In a micro servo's gear train, this compound gear passes the drive to the output wheel. Take heights from the underside of its larger toothing.

1. It turns freely on a fixed 0.8 mm steel pin.
2. Input: a 12-tooth pinion, module 0.15, shift +0.37, at 4.15 mm centres, reaching up to height 1.15. Reduction 43:12.
3. Output: a 31-tooth wheel, module 0.2, shift +0.34, also at 4.15 mm, from 1.45 to 3.85. Reduction 31:9.
4. Another gear's hub ends at -0.2 on the same pin; a fixed face lies at 4.05. Neither may clamp it.
5. The housing is 7.1 mm wide inside.
6. It carries 8.4 mN m in a stall, with 7.9 N at the output teeth, and runs at up to about 540 rpm, greased once.
7. 500,000 are needed a year.

Acetal runs on a steel pin with one greasing, and moulding forms both toothings in line. The wheel has 43 teeth of module 0.15 and is 6.69 mm over the tips, so it clears the 7.1 mm housing. It is 1.1 mm wide.

The pinion has 9 teeth of module 0.2 and runs the full height, so the output wheel bears on its whole 2.4 mm. One tooth then sees about 7.9 / (2.4 x 0.2 x 0.4) = 41 MPa, under acetal's yield of about 65. A profile shift of +0.5 thickens these teeth at the root and leaves 0.34 mm of wall round the 0.82 mm bore.

The ends at -0.15 and 3.95 mm take the thrust, with 0.15 mm of end play in all. For moulding, a plug 1.35 mm thick closes the bore's top and carries the gate, so that the tall pinion fills. It is then drilled out to 0.85 mm, a little wider than the running bore.

The model, in CadQuery:

```python
"""Third gear."""

import math
import cadquery as cq

HIGH_SEAM = 10.2
LEAD_IN = 0.15
SLIP = 0.05
DECK = HIGH_SEAM - 0.9
PRESSURE_ANGLE = 20
DEDENDUM, ROOT_ROUND, BACKLASH = 1.25, 0.3, 0.1  # in modules
THIRD_WHEEL = (0.15, 43, -0.2, 1)
LAST_PINION = (0.2, 9, 0.5, 0.9)
WHEEL_W, THIRD_W, OUTPUT_W = 0.8, 1.1, 2.4
WHEEL_GAP = 0.35  # from one wheel to the next above it
END_PLAY = 0.1  # over the output gear and the third gear; SLIP more for the two gears under them
BORE_PLAY = 0.02
THRUST_H = 0.2
FIRST_Z = DECK + THRUST_H
SECOND_Z = FIRST_Z + WHEEL_W + WHEEL_GAP
THIRD_Z = SECOND_Z + WHEEL_W + WHEEL_GAP
OUTPUT_Z = THIRD_Z + THIRD_W + WHEEL_GAP
FIRST_L = 2.1
THIRD_L = OUTPUT_Z + OUTPUT_W + END_PLAY - THIRD_Z
HUB_WALL = 0.25
THIRD_PLUG = 1.35
DRILL_PLAY = 0.05
PIN_D = 0.8


def polar(radius, angle):
    return radius * math.cos(math.radians(angle)), radius * math.sin(math.radians(angle))


def bore(diameter, depth, lead_in=LEAD_IN):
    """A flat-bottomed hole that runs down from the origin, with a chamfer at its mouth."""
    return (
        cq.Workplane("XZ")
        .polyline([(0, 0), (0, -depth), (diameter / 2, -depth), (diameter / 2, -lead_in), (diameter / 2 + lead_in, 0)])
        .close()
        .revolve(360, (0, 0), (0, 1))
    )


def teeth(gear):
    """A spur gear's outline with a tooth on +x: involute flanks and fully rounded roots."""
    module, count, shift, addendum = gear
    pressure = math.radians(PRESSURE_ANGLE)
    pitch_r = module * count / 2
    base_r = pitch_r * math.cos(pressure)
    tip_r = pitch_r + module * (shift + addendum)
    root_r = pitch_r + module * (shift - DEDENDUM)
    form_r = max(root_r + module * ROOT_ROUND, base_r)
    thickness = module * (math.pi / 2 + 2 * shift * math.tan(pressure) - BACKLASH / 2)

    def half_angle(radius):
        roll = math.acos(base_r / radius)
        return math.degrees(thickness / (2 * pitch_r) + math.tan(pressure) - pressure - math.tan(roll) + roll)

    radii = [form_r + (tip_r - form_r) * part for part in (0, 0.15, 0.35, 0.65, 1)]
    step = 360 / count
    outline = cq.Workplane("XY").moveTo(*polar(form_r, -half_angle(form_r)))
    for k in range(count):
        rising = [polar(r, k * step - half_angle(r)) for r in radii]
        falling = [polar(r, k * step + half_angle(r)) for r in reversed(radii)]
        outline = (
            outline.threePointArc(rising[1], rising[2])
            .threePointArc(rising[3], rising[4])
            .threePointArc(polar(tip_r, k * step), falling[0])
            .threePointArc(falling[1], falling[2])
            .threePointArc(falling[3], falling[4])
            .threePointArc(polar(root_r, (k + 0.5) * step), polar(form_r, (k + 1) * step - half_angle(form_r)))
        )
    return outline.close()


def compound_gear(wheel, width, pinion, pinion_top, axle_d, hub, plug=0):
    # A wheel and a pinion on a hub (bottom, top), whose plain ends are the thrust faces; a plug closes the bore's top
    bottom, top = hub
    running_bore = bore(axle_d + BORE_PLAY, top - plug - bottom, SLIP)
    return (
        teeth(wheel).extrude(width)
        .union(teeth(pinion).extrude(pinion_top))
        .union(cq.Workplane("XY", origin=(0, 0, bottom)).circle(axle_d / 2 + HUB_WALL).extrude(top - bottom))
        .cut(running_bore.rotate((0, 0, 0), (1, 0, 0), 180).translate((0, 0, bottom)))
    )


def third_gear_blank():
    return compound_gear(THIRD_WHEEL, THIRD_W, LAST_PINION, THIRD_L, PIN_D, (FIRST_Z + FIRST_L + SLIP - THIRD_Z, THIRD_L), THIRD_PLUG)


blank = third_gear_blank()
top = THIRD_L
axle_d = PIN_D
plug = THIRD_PLUG

# The plug, which carries the central gate, is drilled out a little wider than the moulded running bore
drill = cq.Workplane("XY", origin=(0, 0, top)).circle((axle_d + DRILL_PLAY) / 2).extrude(-plug)

result = blank.cut(drill)
```
